Stacked to about 12 mm, these sheets form the stator of a brushless motor; 51,000 are needed a year. The stack is shrunk into an aluminium housing with a seat of 72.71 mm and rests on a shoulder of 70.8 mm inside diameter. Within it turns a rotor of 54 mm diameter with 42 poles, at up to 1,800 rpm, which reverses the field 630 times a second in full cycles. There are 36 coils, one on each tooth, of 16 turns of 0.63 mm wire, wound in place. The winding gives off 16 W, which must leave through the housing.

At 630 Hz thick iron would heat itself, so I use 0.35 mm electrical steel, M270-35A. The volume pays for a progressive die. It cuts bore and outline at one station, so the two are concentric, and the 0.4 mm air gap depends on that.

The bore is 54.8 mm. The outside is 72.8 mm, 0.09 mm larger than the cold seat, and goes in as punched.

Teeth are 2 mm wide. Their flux splits in two behind the slots, where 1.4 mm of iron is more than the half it needs.

A slot holds 32 wires, 10 mm² of copper in about 24 mm², or 42%: realistic for winding in place. Its mouth is 1.6 mm wide, so the 0.63 mm wire passes easily, while the tooth tips still spread over the poles. Slot corners are rounded to 0.3 mm.

CAD program (CadQuery, mm):

```python
"""Lamination."""

import math

import cadquery as cq

SLOTS = 36
LAMINATION_T = 0.35
STATOR_BORE_R, STATOR_SHOE_R, STATOR_ROOT_R, STATOR_R = 27.4, 28.2, 35, 36.4
TOOTH_W, SLOT_MOUTH, SLOT_CORNER = 2, 1.6, 0.3


def mirrored(half):
    return [(x, -y) for x, y in half] + half[::-1]


def stator_slot():
    """The slot between two teeth, along +x, as far as just inside the stator's bore."""
    a = math.pi / SLOTS
    c, s = math.cos(a), math.sin(a)
    wall = [(x * c + TOOTH_W / 2 * s, x * s - TOOTH_W / 2 * c) for x in (STATOR_ROOT_R, STATOR_SHOE_R)]
    return mirrored(wall + [(STATOR_SHOE_R - 0.3, SLOT_MOUTH / 2), (STATOR_BORE_R - 0.5, SLOT_MOUTH / 2)])


outline = cq.Wire.makePolygon([cq.Vector(x, y, 0) for x, y in stator_slot()], close=True)
slot = outline.fillet2D(SLOT_CORNER, sorted(outline.Vertices(), key=lambda v: v.X)[-4:])

lamination = (
    cq.Workplane("XY")
    .circle(STATOR_R)
    .circle(STATOR_BORE_R)
    .extrude(LAMINATION_T)
    .polarArray(0, 180 / SLOTS, 360, SLOTS)
    .eachpoint(lambda loc: slot.moved(loc))
    .cutBlind(LAMINATION_T)
)

result = lamination
```
